A ball screw's thrust bearings are clamped on its shaft between two collars, and this part does the clamping. It must not work loose as the shaft starts, stops and reverses at up to 2,700 rpm.

Datum: the outer collar's end face, a ring 14 mm outside and 10 mm inside. The shaft has an M10 × 1 thread that runs from under the collar to 11 mm beyond that face, and then narrows to 8 mm for a coupling. A fixed flange with a 15 mm bore surrounds the collar, and its face lies 0.6 mm behind the datum. The part must turn clear of it.

Thrust pulls on it with up to 3,100 N. It has to come off again for a bearing change without harm to the shaft's thread. One for each slide, 1,000 a year.

A plain nut would need a second one to lock it, and there are only 11 mm of thread. So I use one nut, 10 mm long, with a radial M3 thread at half its length for a brass-tipped set screw. The brass grips the shaft's thread without marking it.

The nut is turned and tapped from C45 bar and blackened. Four milled flats, 16 mm across, take a common spanner and leave 3 mm of wall over the thread. They cut only part of the 19 mm round, and the M3 hole enters through one of the round corners left between them, where the wall is 4.5 mm.

Thrust shears the thread at about 3,100 / (π × 10 × 10 / 2) = 20 MPa, counting half the cylinder as metal. The end edges are chamfered 0.5 mm. Its face bears on the collar and so stays 0.6 mm clear of the fixed flange.

The model, in FreeCAD:

```python
"""Lock nut."""

import FreeCAD as App
import Part
from FreeCAD import Vector

EDGE = 0.5  # broken edges and lead-ins
JOURNAL_D = 10  # the shaft's thread, M10 x 1
LOCK_D, LOCK_AF, LOCK_L, SET_M = 19, 16, 10, 3

nut = Part.makeCylinder(LOCK_D / 2, LOCK_L)
nut = nut.makeChamfer(EDGE, [e for e in nut.Edges if isinstance(e.Curve, Part.Circle)])
nut = nut.common(Part.makeBox(LOCK_AF, LOCK_AF, LOCK_L, Vector(-LOCK_AF / 2, -LOCK_AF / 2, 0)))
nut = nut.cut(Part.makeCylinder(JOURNAL_D / 2, LOCK_L))  # M10 x 1

# Turn the flats to 45 degrees, so that the set screw goes in through a round corner
nut.rotate(Vector(0, 0, 0), Vector(0, 0, 1), 45)
nut = nut.cut(Part.makeCylinder(SET_M / 2, LOCK_D / 2, Vector(LOCK_D / 2, 0, LOCK_L / 2), Vector(-1, 0, 0)))

result = nut
Part.show(result)
```
